A connector box is screwed onto a flat seat on a motor's rear casting, and dust must stay out of the joint. The seat is 34 mm long, 72 mm wide at its front edge and 68 mm at its rear. Under the box a bare metal land, 27.4 × 63.6 mm and 0.8 mm high, bears on the seat to earth the box; its middle is 16.5 mm behind the front edge. All four box screws pass through the land. Oil mist and a warm casting are to be expected. The run is 10,000 a year.

Metal must touch metal at the land, so the seal can only be a frame round it. It is cut from 1 mm nitrile sheet on a steel-rule die; nitrile stands oil.

The land's height stops the squeeze at 0.8 mm, or 20% of the thickness. The screws therefore tighten against metal and don't slacken as the rubber settles.

The outline matches the seat, tapering from 72 to 68 mm. The window is 28 × 64.2 mm, 0.3 mm larger than the land on every side, so no rubber gets caught under the earth contact. That leaves a frame 2.5 mm wide in front, 3.5 mm behind and at least 2.2 mm at the sides. No screw holes are needed, since the screws lie inside the window.

The model, in CadQuery:

```python
"""Seat gasket. A frame round the land of the box; x runs back from the seat's front edge."""

import cadquery as cq

THICK_GASKET = 1
FLANGE_T = 9.9
HOUSING_L = 137.6
REAR_X = FLANGE_T + HOUSING_L
REAR_L = 34
SEAT_H = 45.5
REAR_FRONT = [(18.5, -44, 2), (18.5, -38.8, 2), (32.5, -27.7, 3), (44, -27.7, 2), (44, 18.5, 2), (36, 18.5, 2.5), (36, SEAT_H + 0.8, 0.5)]
REAR_BACK = [(16, -42.5, 2), (17, -38, 2), (31, -26.5, 3), (42, -26.5, 2), (42, 17, 2), (34, 17, 2.5), (34, SEAT_H + 0.3, 0.5)]
WELL_FRONT = 4
WELL_BACK = 29
WELL_X = REAR_X + (WELL_FRONT + WELL_BACK) / 2  # screws and land are centred here, so the box also seats turned round
LAND_L = 27.4
LAND_W = 63.6
LAND_PLAY = 0.3

middle, length, width = WELL_X - REAR_X, LAND_L / 2 + LAND_PLAY, LAND_W / 2 + LAND_PLAY
front, back = REAR_FRONT[-1][0], REAR_BACK[-1][0]

opening = (
    cq.Workplane("XY")
    .center(middle, 0)
    .rect(2 * length, 2 * width)
    .extrude(THICK_GASKET)
    .edges("|Z")
    .fillet(2.8)
)

gasket = (
    cq.Workplane("XY")
    .polyline([(0, -front), (REAR_L, -back), (REAR_L, back), (0, front)])
    .close()
    .extrude(THICK_GASKET)
    .edges("|Z")
    .fillet(1)
    .cut(opening)
)

result = gasket
```
